The bell is the turning end of a drone's outrunner motor. It joins magnet can, shaft and propeller hub, and has to cool the windings as well.

Datum: top face of the upper bearing, on the motor's axis, z up.
- Bearing: 20 mm bore, inner ring 27 mm outside. The bell locates on that ring and must keep water off the seal.
- Shaft: 20.05 mm where it is pressed in. Its 24 mm head rests on the bell at z = 18 and takes any thrust that pulls the bell away from the bearing.
- Magnet can: steel, 131 mm bore, 135 mm outside, upper end at z = 9.
- Windings: reach z = 2, out to 60 mm radius.
- Hub: clamps a flat 152 mm lid down at z = 18, with four M6 screws on a 38 mm circle.
- Load: 35 N m and 500 N of thrust at 2,600 rpm.
- Open to rain, which must drain.

Quantity: 800 a year.

Cooling decides the shape. Under the flat lid the bell's rim carries 24 vanes, 2.5 mm thick and 5.5 mm high, and six windows in the web open toward the windings. As it turns, it draws air up through the motor and throws it out at the rim, so no separate fan is needed.

The blank is turned from 6061; vanes, windows and holes are then milled. The web is 5 mm thick and stays 2 mm above the windings. Its edge is a 5 mm spigot, bonded into the can over the 4.1 mm between its own bevel and the can's: 35 N m there is only about 0.32 MPa. A 50 mm boss rises to z = 18 for the four M6 threads, so torque goes from can to hub without loading the shaft's press fit.

A 26 mm nose bears on the bearing's inner ring alone. Just above it a 30 mm collar throws water clear of the seal. Twelve 2.5 mm holes outside the can drain the rim.

CAD program (FreeCAD, mm):

```python
"""Rotor bell. The brief's datum, the top face of the upper bearing, is at z = 104 here."""

import math
import FreeCAD as App
import Part
from FreeCAD import Vector

CARRIER_TOP = 104
BEARING_BORE = 20
CAN_BORE = 131
CAN_Z = (58, 113)
BELL_D, BELL_WEB, BELL_RING, BELL_TOP, BELL_BOSS = 152, (108, 113), 116.5, 122, 50
BELL_RECESS, BELL_WINDOW, BELL_SPOKES, VANES, VANE_T = 122, (29, 57, 10), 6, 24, 2.5
HUB_PCD = 38
ORIGIN = Vector(0, 0, 0)
UP = Vector(0, 0, 1)
DOWN = Vector(0, 0, -1)


def polar(r, angle):
    return r * math.cos(math.radians(angle)), r * math.sin(math.radians(angle))


def circle_of(d, count, start=0):
    return [polar(d / 2, start + 360 * k / count) for k in range(count)]


def ring(outer, inner, bottom, top):
    """A flat ring between two heights."""
    base = Vector(0, 0, bottom)
    return Part.makeCylinder(outer, top - bottom, base).cut(Part.makeCylinder(inner, top - bottom, base))


def sector(inner, outer, spoke, count, radius, bottom, top):
    """One of the windows between the spokes of a wheel, centred on +x."""
    def corner(r, side):
        angle = 180 / count - math.degrees(math.asin(spoke / 2 / r))
        return Vector(*polar(r, side * angle), bottom)

    a, b = corner(inner, -1), corner(outer, -1)
    c, d = corner(outer, 1), corner(inner, 1)
    wire = Part.Wire([
        Part.LineSegment(a, b).toShape(),
        Part.Arc(b, Vector(outer, 0, bottom), c).toShape(),
        Part.LineSegment(c, d).toShape(),
        Part.Arc(d, Vector(inner, 0, bottom), a).toShape(),
    ])
    window = Part.Face(wire).extrude(Vector(0, 0, top - bottom))
    corners = [e for e in window.Edges if e.BoundBox.ZLength > (top - bottom) / 2]
    return window.makeFillet(radius, corners)


def turned(profile):
    """A round piece from its half section (radius, height)."""
    points = [Vector(r, 0, z) for r, z in profile]
    return Part.Face(Part.makePolygon(points + points[:1])).revolve(ORIGIN, UP, 360)


HUB_SCREWS = circle_of(HUB_PCD, 4, 45)
BELL_OUTSIDE = [  # the nose bears on the upper bearing's inner ring, and its collar throws water off the seal
    (13, CARRIER_TOP), (13, CARRIER_TOP + 0.4), (15, CARRIER_TOP + 0.4), (15, BELL_WEB[0]),
    (CAN_BORE / 2 - 0.5, BELL_WEB[0]), (CAN_BORE / 2 - 0.03, BELL_WEB[0] + 0.5), (CAN_BORE / 2 - 0.03, CAN_Z[1]), (BELL_D / 2, CAN_Z[1]), (BELL_D / 2, BELL_TOP)]
BELL_INSIDE = [(BEARING_BORE / 2 + 0.5, BELL_TOP), (BEARING_BORE / 2, BELL_TOP - 0.5), (BEARING_BORE / 2, CARRIER_TOP)]
BELL_HOLES = [  # M6 threads at their nominal diameter
    Part.makeCylinder(6 / 2, BELL_TOP - BELL_WEB[0], Vector(*p, BELL_TOP), DOWN) for p in HUB_SCREWS] + [
    Part.makeCylinder(2.5 / 2, BELL_RING - CAN_Z[1], Vector(*p, BELL_RING), DOWN)
    for p in circle_of(BELL_D - 8, VANES // 2, 180 / VANES)]  # drains

bell = turned(BELL_OUTSIDE + BELL_INSIDE)

# the fan's channels
vane_length = BELL_D - BELL_RECESS + 4
vane = Part.makeBox(vane_length, VANE_T, BELL_TOP - BELL_RING,
                    Vector(BELL_D / 2 - vane_length / 2, -VANE_T / 2, BELL_RING))
vanes = [vane.rotated(ORIGIN, UP, 360 * k / VANES) for k in range(VANES)]
channels = ring(BELL_D / 2 + 1, BELL_BOSS / 2, BELL_RING, BELL_TOP).cut(vanes)
bell = bell.cut(channels)

bell = bell.cut(ring(BELL_RECESS / 2, BELL_BOSS / 2, BELL_WEB[1], BELL_TOP)).removeSplitter()

bell_window = sector(*BELL_WINDOW, BELL_SPOKES, 5.5, *BELL_WEB)
bell = bell.cut([bell_window.rotated(ORIGIN, UP, 360 * k / BELL_SPOKES) for k in range(BELL_SPOKES)])
bell = bell.cut(BELL_HOLES).removeSplitter()

result = bell
Part.show(result)
```
